Under a servo motor's cable hood, this base carries the feedback pins and closes the window below. Datum: hood front, cable centre line, motor surface; y rearward, z up. Millimetres.
- Window: 15.2 x 4.4, corner radius 1.6, centre x -3.6, y 18.5.
- Foam gasket: 1.5, squeezed to 1.
- M2 thread at x -8, y 11.5.
- Five pins, 2.7 apart, centred on the window: Ø1, 5 long above a shoulder at z 1; barrels Ø1.6 below.
- Plug: stands on the base, front face at y 14.5, rear face at y 20.3, central key 1.4 wide, 1.2 long. Reversed, it must not reach the pins.
- Cable: Ø4.4, centre z 5.7. Hood teeth press it down at y 3.4 to 6.2, with 3.5 between their walls.
- Hood rim: x -11.7 (-9.1 in front) to 5.5, y 6.2 to 26; its columns take x above 0.9 (above 1.75 up to y 6.8, beside the cable) before y 14.1, and x below -7.1 behind y 21.1.
- IP65, 90 °C; 20,000 yearly.

The base insulates, seals and resists the cable's pull, so it is moulded in one piece in PBT-GF30 V0.

A 1.8 mm plate fills the hood's rim with 0.15 mm of play. Its rear edge stands back another 0.5 mm, where the gate leaves its mark. Two feet, 1 mm high, land on the motor and set the gasket's squeeze; one lies under the screw, the other under the cable.

A collar, 15 x 4.2 mm and 3.8 mm deep, drops into the window and surrounds the pins' barrels, with 1.05 mm of plastic between them. The pins are sealed in with epoxy.

Behind the plug stands a fence 4.6 mm high, with a 1.7 mm slot for the key. It also blocks the body of a reversed plug.

At the front an anvil, 3.2 mm wide, rises to the underside of the cable. Two teeth on it, 0.45 mm high, bite into the jacket below the hood's teeth. The grip must still be pull tested.

The part in OpenSCAD (millimetres):

```openscad
// Encoder socket base. z = 0 is the underside of its plate, 1 above the motor surface.

$fn = 96;
eps = 0.01;

PLASTIC_DRAFT = 1;
GATE_SINK = 0.5;  // a gated face stands back from its neighbour, to clear the vestige
CLEARANCE = 2.4;
ENCODER = -1;
HOOD_L = 27.5;
HOOD_W = 20.2;
NOSE_W = 14;
HOOD_LIFT = 1;
NECK_AT = 0.8;
NECK_R = 4;
SHOULDER_R = 7.5;
SHOULDER_ANGLE = 55;
MOUTH_AT = 4.7;
SCREW_INSET = 3;
HOOD_SCREW_AT = [11, 24.2];
SKIRT_WALL = 1.5;
FOOT_D = 4.2;
LAND_D = 6.2;
MOULD_PLAY = 0.15;
BASE_T = 1.8;
BASE_SCREW_AT = [8, 11.5];  // holds the base while the hood is off
BASE_SCREW_SEAT = 1.5;
CABLE_D = 4.4;
GROOVE_AT = 1.2;
GROOVE_L = 2.2;
GRIP_AT = GROOVE_AT + GROOVE_L;
GRIP_L = 2.8;
GRIP_TOOTH = 0.9;
GRIP_BITE = 0.45;
ANVIL_FOOT_D = 3;
ROOM_AT = GRIP_AT + GRIP_L;
SOCKET_AT = 18.5;
ROW_END = 9;
CONTACT_PITCH = 2.7;
CONTACT_COUNT = 5;
COLLAR_W = 4.2;
COLLAR_H = 3.8;
WINDOW_R = 1.6;
CONTACT_D = 1;
BARREL_D = 1.6;
CONTACT_PLAY = 0.05;
CELL_W = 1.8;
PLUG_WALL = 0.8;
FENCE_W = 7;
FENCE_T = 1.2;
FENCE_H = 4.6;
PLUG_KEY_W = 1.4;
PLUG_END = CELL_W / 2 + PLUG_WALL + 0.1;
ANVIL = [0, GRIP_AT + MOULD_PLAY + ANVIL_FOOT_D / 2];

hand = ENCODER;

hood_screws = [
    [hand * (SCREW_INSET - NOSE_W / 2), HOOD_SCREW_AT[0]],
    [hand * (HOOD_W - NOSE_W / 2 - SCREW_INSET), HOOD_SCREW_AT[1]]
];
base_screw = [hand * BASE_SCREW_AT[0], BASE_SCREW_AT[1]];
base_feet = [[base_screw, FOOT_D], [ANVIL, ANVIL_FOOT_D]];
contacts = [for (k = [0 : CONTACT_COUNT - 1]) [hand * (ROW_END - k * CONTACT_PITCH), SOCKET_AT]];
row_length = (CONTACT_COUNT - 1) * CONTACT_PITCH;
socket_centre = [hand * (ROW_END - row_length / 2), SOCKET_AT];
window_size = [row_length + COLLAR_W, COLLAR_W];

anvil_w = CABLE_D - 2 * (GRIP_BITE + MOULD_PLAY);
anvil_h = MOUTH_AT - CABLE_D / 2;

function arc(centre, r, from, to, steps = 24) =
    [for (i = [0 : steps]) let (a = from + (to - from) * i / steps) centre + r * [cos(a), sin(a)]];

// A hood's plan, set in from the skirt at its sides and ends.
module hood_outline(side = 0, front = 0, rear = 0) {
    angle = SHOULDER_ANGLE;
    bends = (NECK_R + SHOULDER_R) * (1 - cos(angle));
    ramp = (HOOD_W - NOSE_W - bends) / sin(angle);
    neck = [NOSE_W / 2 + NECK_R, NECK_AT];
    shoulder = [HOOD_W - NOSE_W / 2 - SHOULDER_R,
                NECK_AT + (NECK_R + SHOULDER_R) * sin(angle) + ramp * cos(angle)];
    mirror([1, 0])
        polygon(concat(
            [[NOSE_W / 2 - side, front]],
            arc(neck, NECK_R + side, 180, 180 - angle),
            arc(shoulder, SHOULDER_R - side, -angle, 0),
            [[HOOD_W - NOSE_W / 2 - side, HOOD_L - rear],
             [side - NOSE_W / 2, HOOD_L - rear],
             [side - NOSE_W / 2, front]]
        ));
}

// Two slots that run out sideways from a hood's screws; the rear one takes the whole corner.
module recess_outline(width) {
    run = 2 * SCREW_INSET;
    hull()
        for (out = [0, run])
            translate(hood_screws[0] + [-hand * out, 0])
                circle(d = width);
    hull()
        for (out = [0, run], back = [0, run])
            translate(hood_screws[1] + [hand * out, back])
                circle(d = width);
}

// What the sealing rim of a hood encloses.
module rebate_outline(play = 0, sink = 0) {
    land = LAND_D + 2 * play;
    difference() {
        hood_outline(SKIRT_WALL + play, 0, SKIRT_WALL + play + sink);
        recess_outline(land);
        square([2 * HOOD_W, 2 * (ROOM_AT + play)], center = true);
        // the corner ahead of the front screw
        translate(hood_screws[0] - [land / 2, 2 * LAND_D])
            square([land, 2 * LAND_D]);
    }
}

// A block on a centred rectangle, its four sides drafted inwards.
module drafted_block(size, h) {
    inset = h * tan(PLASTIC_DRAFT);
    linear_extrude(height = h, scale = [1 - 2 * inset / size[0], 1 - 2 * inset / size[1]])
        square(size, center = true);
}

module collar() {
    translate(socket_centre)
        mirror([0, 0, 1])
            hull()
                for (i = [-1, 1], j = [-1, 1])
                    translate([i * (window_size[0] / 2 - WINDOW_R), j * (window_size[1] / 2 - WINDOW_R), 0])
                        cylinder(h = COLLAR_H, r1 = WINDOW_R, r2 = WINDOW_R - COLLAR_H * tan(PLASTIC_DRAFT / 2));
}

// a slotted fence takes the plug's key, and keeps a reversed plug off the pins
module fence() {
    slot = PLUG_KEY_W + 2 * MOULD_PLAY;
    post = (FENCE_W - slot) / 2;
    for (side = [-1, 1])
        translate([socket_centre[0] + side * (slot + post) / 2,
                   socket_centre[1] + PLUG_END + MOULD_PLAY + FENCE_T / 2,
                   BASE_T])
            drafted_block([post, FENCE_T], FENCE_H);
}

// anvil and its teeth
module anvil() {
    translate(ANVIL)
        drafted_block([anvil_w, ANVIL_FOOT_D + MOULD_PLAY], anvil_h);
    for (side = [-1, 1])
        translate([0, GRIP_AT + MOULD_PLAY + GRIP_L / 2 + side * (GRIP_L - GRIP_TOOTH) / 2, anvil_h])
            drafted_block([anvil_w - 2 * MOULD_PLAY, GRIP_TOOTH], GRIP_BITE);
}

difference() {
    union() {
        // the rear edge takes the gate
        linear_extrude(height = BASE_T)
            rebate_outline(MOULD_PLAY, GATE_SINK);
        collar();
        fence();
        anvil();
        // two feet pass the gasket and land on the motor
        for (foot = base_feet)
            translate(foot[0])
                mirror([0, 0, 1])
                    cylinder(h = HOOD_LIFT, d = foot[1]);
    }

    translate(base_screw) {
        translate([0, 0, -HOOD_LIFT - eps])
            cylinder(h = HOOD_LIFT + BASE_T + 2 * eps, d = CLEARANCE);
        translate([0, 0, BASE_SCREW_SEAT])
            cylinder(h = BASE_T - BASE_SCREW_SEAT + eps, d = FOOT_D);
    }

    for (spot = contacts)
        translate(spot) {
            translate([0, 0, -COLLAR_H - eps])
                cylinder(h = COLLAR_H + BASE_T + 2 * eps, d = CONTACT_D + CONTACT_PLAY);
            mirror([0, 0, 1])
                cylinder(h = COLLAR_H + eps, d = BARREL_D + CONTACT_PLAY);
        }
}
```
